Please design the front cladding of a robot pedestal. It keeps hands and dust out, and comes off for service. Origin: the robot's vertical axis at floor level, x forward.

It stands between the skid's deck, at 105 mm, and the underside of a top sheet at 1,066 mm. That top sheet ends at x = 272 and y = ±242, with its front corners cut off by 40 × 40 mm; the panel should follow it. A structural plate behind reaches x = 268.

Two posts carry the panel. Their outer faces are at y = ±238, with M8 threads at x = 212, 176, 583 and 990 mm up. The side panels, 2 mm thick with their outsides at y = ±242, use the same screws and end at x = 232.

It sees only knocks from people and cartons. 150 a year.

The posts' faces are at 238 and the side panels' inner faces at 240, so exactly one 2 mm sheet fits between them. That sets the thickness, and one row of screws then holds both panels.

I fold the panel from a single DC01 sheet, with four bends of 45°. The front is 404 mm wide between the outside corners, a slant on each side follows the cut corners of the top, and a 42 mm return lies on each post. The slants run on in line with the ends of the side panels, so the joint looks closed. The folds also stiffen a sheet that stands 959 mm high without ribs or a frame. At the front, its inner face clears the structural plate by 2 mm.

The room between deck and top sheet is 961 mm high. A panel of that height would jam by its coat alone, and the welded frame can be out by a millimetre or more. So the panel is 2 mm lower, and its lower edge stands at 107 mm. The screws go through upright slots of 9 × 13 mm. A round 9 mm hole would let the panel move only 0.5 mm up or down on its M8 screws, less than the frame can be out; the slots give 2.5 mm, so that it can be set close under the top sheet. The side panels cover them. A self-adhesive foam strip on the inside, along the front and the slants, closes the gap down to the deck. It reaches 4 mm below the edge, and so still touches the deck where the gap grows to 3 mm. The returns need no strip: they lie between the frame and the side panels.

Each return has three of the screw slots, 20 mm from its edge. The slants stay closed: even a slot of 32 × 6 mm would leave 184 mm² open to dust, and no other part needs one. Laser and brake need no tooling of their own. The edges are brushed, and the panel is powder-coated.

The part in build123d (millimetres):

```python
"""Front panel."""

import math
from typing import NamedTuple
from build123d import *

class Fold(NamedTuple):
    """A sheet folded one way about parallel lines, at an inside radius of one thickness: outside lengths, angles, and where the blank's underside lies."""
    thickness: float
    legs: list
    angles: list
    place: Plane

    def allowance(self, angle):
        return math.radians(angle) * self.thickness * (1 + BEND_K)

    def setback(self, angle):
        return 2 * self.thickness * math.tan(math.radians(angle / 2))

    def x(self, leg, along):
        """Where a place on a leg lies in the blank."""
        return along + sum(length - 2 * self.setback(a) + self.allowance(a) for length, a in zip(self.legs[:leg], self.angles))

    @property
    def length(self):
        return self.x(len(self.angles), self.legs[-1])

    @property
    def bends(self):
        """Start, end and angle of each bend in the blank."""
        return [(self.x(k, self.legs[k] - self.setback(a)), self.x(k + 1, self.setback(a)), a) for k, a in enumerate(self.angles)]


def grid(xs, ys):
    return [(x, y) for x in xs for y in ys]


def both(size, middle=0):
    return middle - size, middle + size


def facing(way, x=0, y=0, z=0):
    """The plane through a point that looks along an axis. Its own x and y are: X, Y on +Z; X, Z on -Y; Y, Z on +X; the opposite ways turn its y over."""
    normal = Vector(*(float(way[0] + "1") * (way[1] == axis) for axis in "XYZ"))
    return Plane((x, y, z), (0, 1, 0) if way[1] == "X" else (1, 0, 0), normal)


PITCH = {3: 0.5, 4: 0.7, 5: 0.8, 6: 1, 8: 1.25, 10: 1.5, 12: 1.75, 16: 2, 18: 1}
CLEAR = {3: 3.4, 4: 4.5, 5: 5.5, 6: 6.6, 8: 9, 10: 11, 12: 13.5, 16: 17.5}
EDGE_BREAK = 0.3  # on cut edges that a hand meets
DOWN = (Align.CENTER, Align.CENTER, Align.MAX)
MOUNT_Z = 1065
SKID_TUBE, DECK_T = (100, 5), 5
FLOOR_Z = SKID_TUBE[0] + DECK_T
PLATE_T = 20
SHEET_T, BEND_K = 2, 0.38
CASE_HALF, CASE_CHAMFER = 242, 40
FRONT_GAP = 2  # under the panel, for its coat and the welded frame's scatter; a foam strip closes it
SCREW_SLOT = (13, CLEAR[8])  # upright, so that the panel can be set close under the top sheet
JOINT_X = -296
FRONT_X = 272
HEAD_PLATE_T = 25
MOUNT_SKIM = 1
CASE_Z = MOUNT_Z + MOUNT_SKIM
POST_Z = (FLOOR_Z + PLATE_T, CASE_Z - HEAD_PLATE_T)
PANEL_X, PANEL_Z = (*both(13, JOINT_X), 212), [sum(POST_Z) / 2 + k * 407 for k in (-1, 0, 1)]
FRONT_RETURN = 42
FRONT_SLANT = (CASE_CHAMFER - SHEET_T) * math.sqrt(2)
FRONT = Fold(SHEET_T, [FRONT_RETURN, FRONT_SLANT, 2 * (CASE_HALF - CASE_CHAMFER), FRONT_SLANT, FRONT_RETURN], [45] * 4,
             Plane((FRONT_X - CASE_CHAMFER + SHEET_T - FRONT_RETURN, CASE_HALF - SHEET_T, 0), (1, 0, 0), (0, -1, 0)))


def panel(xs, ys, radius=0, mode=Mode.ADD):
    """Adds a rectangle between limits to the sketch being built."""
    size = abs(xs[1] - xs[0]), abs(ys[1] - ys[0])
    with Locations((sum(xs) / 2, sum(ys) / 2)):
        RectangleRounded(*size, radius, mode=mode) if radius else Rectangle(*size, mode=mode)


def tap_drill(d):
    return round((d - PITCH[d]) * 20) / 20


def drilled_depth(holes):
    return holes.depth + 3 * PITCH[holes.d] if holes.kind == "tapped" and not holes.through else holes.depth


def drill(*patterns):
    for holes in patterns:
        with Locations(holes.face), Locations(*holes.points):
            Cylinder(holes.d / 2, holes.depth, align=DOWN, mode=Mode.SUBTRACT)
            if drilled_depth(holes) > holes.depth:
                Cylinder(tap_drill(holes.d) / 2, drilled_depth(holes), align=DOWN, mode=Mode.SUBTRACT)
            if holes.kind == "pointed":
                with Locations((0, 0, -holes.depth)):
                    Cone(0, holes.d / 2, 0.3 * holes.d, align=DOWN, mode=Mode.SUBTRACT)
            if holes.counterbore:
                Cylinder(holes.counterbore[0] / 2, holes.counterbore[1], align=DOWN, mode=Mode.SUBTRACT)
            if holes.countersink:
                Cone(0, holes.countersink / 2, holes.countersink / 2, align=DOWN, mode=Mode.SUBTRACT)


def folded(blank, fold, *patterns):
    t, span = fold.thickness, blank.bounding_box()

    def strip(x0, x1):
        with BuildSketch() as part:
            add(blank)
            panel((x0, x1), (span.min.Y - 1, span.max.Y + 1), mode=Mode.INTERSECT)
        return part.sketch

    at, done = Location(fold.place), 0
    with BuildPart() as sheet:
        for start, end, angle in fold.bends:
            extrude(at * strip(done, start), t, dir=Plane(at).z_dir)
            zone, hinge = strip(start, end).bounding_box(), at * Pos(start, 0, 2 * t)
            with BuildSketch(Plane(at * Location(facing("+X", start)))) as edge:
                panel((zone.min.Y, zone.max.Y), (0, t))
            revolve(edge.sketch, Axis(hinge.position, -Plane(at).y_dir), angle)
            at, done = hinge * Rot(0, -angle, 0) * Pos(-end, 0, -2 * t), end
        extrude(at * strip(done, fold.length), t, dir=Plane(at).z_dir)
        drill(*patterns)
    return sheet.part


def front_panel_blank():
    hole = PANEL_X[2] - FRONT.place.origin.X
    with BuildSketch() as blank:
        panel((0, FRONT.length), (FLOOR_Z + FRONT_GAP, CASE_Z))
        with Locations(*grid((hole, FRONT.length - hole), PANEL_Z)):
            SlotOverall(*SCREW_SLOT, rotation=90, mode=Mode.SUBTRACT)
    return blank.sketch


piece = folded(front_panel_blank(), FRONT)
thickness = SHEET_T

with BuildPart() as sheet:
    add(piece)
    normals = {}
    for face in sheet.faces():
        for edge in face.edges().filter_by(lambda edge: not edge.is_closed and round(edge.length, 3) != thickness):
            normals.setdefault(edge, []).append(face.normal_at(edge @ 0.5))
    chamfer([edge for edge, (one, other) in normals.items() if one.get_angle(other) > 45], EDGE_BREAK)

result = sheet.part
```
